Design the front end of a hydraulic cylinder that balances a robot's arm. Oil leaves here for two accumulators, and the rod's gland closes the end.

Datum: the end face of the barrel; plus is toward the rod.
- Barrel: bore 76.3 mm, outside 101.6 mm, ground to 101 mm over its last 30 mm. The joint is permanent and tight.
- Gland: spigot 78 mm across and 22 mm long, with an O-ring, round a rod of 38 mm; its flange bears at +80. Eight M10 screws on a 104 mm circle, at 45, 75, 105 and 135° and opposite.
- Two valve blocks at 0° and 180°: faces 60 mm long and 64 wide, 56 mm from the axis, centred at +46. Each has a 10 mm oil way, an O-ring, and four M8 screws at 40 × 44 mm.
- The piston goes in through this part with its seal fitted.
- 225 bar in work, 350 at most. 400 needed yearly.

The joint to the barrel is a weld, so I choose S355. The body is turned and bored, then milled and drilled.

A socket of 101.04 mm, 30 mm deep, takes the ground end of the barrel and lines the head up with the bore. The bevel at its rear edge starts at 122 mm across, which leaves a face 10.2 mm wide beside the barrel, room for a fillet weld with legs of 10 mm. Oil creeps into the socket, and at 350 bar it pulls on the weld with 35 × π/4 × (101² − 38²) = 241 kN. On a weld 7.07 mm thick that is 241 000 / (π × 101.6 × 7.07) = 107 MPa, where about 145 is allowed. A bevel from 111 mm would leave a face of only 4.7 mm and a weld 3.3 mm thick, which would see 229 MPa.

The outside is 130 mm. Cut back to 56 mm from the axis, that gives flats 66 mm wide, just enough for the blocks' 64. The flats run out through the front, so the cutter has a free way.

The bore is 78 mm for the gland. Toward the barrel it narrows in a cone of 7° over 6 mm, which presses the piston's seal together as it goes in.

Under the flats the wall is 56 − 39 = 17 mm, but only 2 at the ends of the M8 holes. At 350 bar the full wall sees about 35 × (56² + 39²) / (56² − 39²) = 101 MPa at the bore. The gland is pushed with 128 kN at that pressure, 16 kN on each screw.

CAD program (build123d, mm):

```python
"""Cylinder head. Z runs along the cylinder toward the rod; the barrel's end face, the brief's datum, is at z = 450."""

from collections import namedtuple
from math import cos, radians, sin, tan
from build123d import *

SLIP = 0.02
PITCH = {3: 0.5, 4: 0.7, 5: 0.8, 6: 1, 8: 1.25, 10: 1.5, 12: 1.75, 16: 2, 20: 2.5, 24: 3}
DOWN = (0, 0, -1)
Bore = namedtuple("Bore", "at way d depth kind through pitch", defaults=("plain", False, None))
BORE_R = 38.15
BARREL_SPIGOT = 50.5
BARREL_END = 450
HEAD_U, HEAD_OUT, HEAD_BORE, HEAD_FLAT = (420, 530), 65, 39, 56
PORT_U, PORT_D, MANIFOLD, MANIFOLD_SCREWS = 496, 10, (60, 64, 108), (40, 44)
GLAND_SCREWS = (52, (45, 75, 105, 135, 225, 255, 285, 315))  # radius and angles; they pass the blocks' screws


def polar(r, angle, centre=(0, 0)):
    return centre[0] + r * cos(radians(angle)), centre[1] + r * sin(radians(angle))


def rounded(points):
    """A face from corners (u, v) or (u, v, radius)."""
    edges, ends = [], []
    for before, corner, after in zip(points[-1:] + points[:-1], points, points[1:] + points[:1]):
        p = Vector(*corner[:2])
        a, b = (Vector(*before[:2]) - p).normalized(), (Vector(*after[:2]) - p).normalized()
        half, r = radians(a.get_angle(b)) / 2, corner[2] if len(corner) > 2 else 0
        ends.append((p + a * (r / tan(half)), p + b * (r / tan(half))))
        if r:
            edges.append(Edge.make_three_point_arc(ends[-1][0], p + (a + b).normalized() * (r / sin(half) - r), ends[-1][1]))
    edges += [Edge.make_line(a[1], b[0]) for a, b in zip(ends, ends[1:] + ends[:1]) if (a[1] - b[0]).length > 1e-6]
    return Face(Wire(edges))


def section(profile):
    """The sketch of a turned piece, from corners (radius, z)."""
    return Plane.XZ * rounded(profile)


def spun(profile, centre=(0, 0)):
    """A profile of (radius, z) turned about an upright axis."""
    return Pos(*centre) * Solid.revolve(section(profile), 360, Axis.Z)


def oblong(w, h, r, centre=(0, 0)):
    return [(centre[0] + i * w / 2, centre[1] + j * h / 2, r) for i, j in ((-1, -1), (1, -1), (1, 1), (-1, 1))]


def cutters(bores):
    """The room that drills, reamers and taps take; a tapped hole is drilled four pitches deeper."""
    out = []
    for b in bores:
        r, profile = b.d / 2, [(0, -0.5), (b.d / 2, -0.5), (b.d / 2, b.depth)]
        if b.kind in ("tap", "ream") and not b.through:
            r, deeper = (tap_drill(b) / 2, 4 * (b.pitch or PITCH[b.d])) if b.kind == "tap" else (r - 0.15, 0.5)
            profile += [(r, b.depth), (r, b.depth + deeper)]
        profile.append((0, profile[-1][1] + (0 if b.through or b.kind == "flat" else 0.6 * r)))
        out.append(Plane(b.at, z_dir=b.way).location * spun(profile))
    return out


def tap_drill(b):
    return round(b.d - (b.pitch or PITCH[b.d]) + 0.01, 1)


def head_profile():
    """The bore narrows to the barrel's in a cone of 7 degrees, which leads the piston's seal in. The rear face has room for a weld with legs of 10."""
    (rear, front), socket = HEAD_U, BARREL_SPIGOT + SLIP
    return [(BORE_R + 0.1, BARREL_END), (socket, BARREL_END), (socket, rear + 0.5), (socket + 0.5, rear), (socket + 10.5, rear), (HEAD_OUT, rear + 14), (HEAD_OUT, front - 1), (HEAD_OUT - 1, front),
            (HEAD_BORE + 1, front), (HEAD_BORE, front - 3), (HEAD_BORE, BARREL_END + 6)]


def gland_screws():
    return [polar(GLAND_SCREWS[0], a) for a in GLAND_SCREWS[1]]


def manifold_screws(centre=(0, 0)):
    return [p[:2] for p in oblong(*MANIFOLD_SCREWS, 0, centre)]


def head_bores():
    return [*[Bore((*p, HEAD_U[1]), DOWN, 10, 22, "tap") for p in gland_screws()],
            *[Bore((s * HEAD_FLAT, 0, PORT_U), (-s, 0, 0), PORT_D, HEAD_FLAT - HEAD_BORE + 1, through=True) for s in (-1, 1)],
            *[Bore((s * HEAD_FLAT, y, u), (-s, 0, 0), 8, 14, "tap") for s in (-1, 1) for u, y in manifold_screws((PORT_U, 0))]]


with BuildPart() as head:
    revolve(section(head_profile()), Axis.Z)
    with Locations(*[(s * (HEAD_FLAT + 10), 0, PORT_U + 10) for s in (-1, 1)]):
        Box(20, 2 * HEAD_OUT, MANIFOLD[0] + 24, mode=Mode.SUBTRACT)
    add(cutters(head_bores()), mode=Mode.SUBTRACT)

result = head.part
```
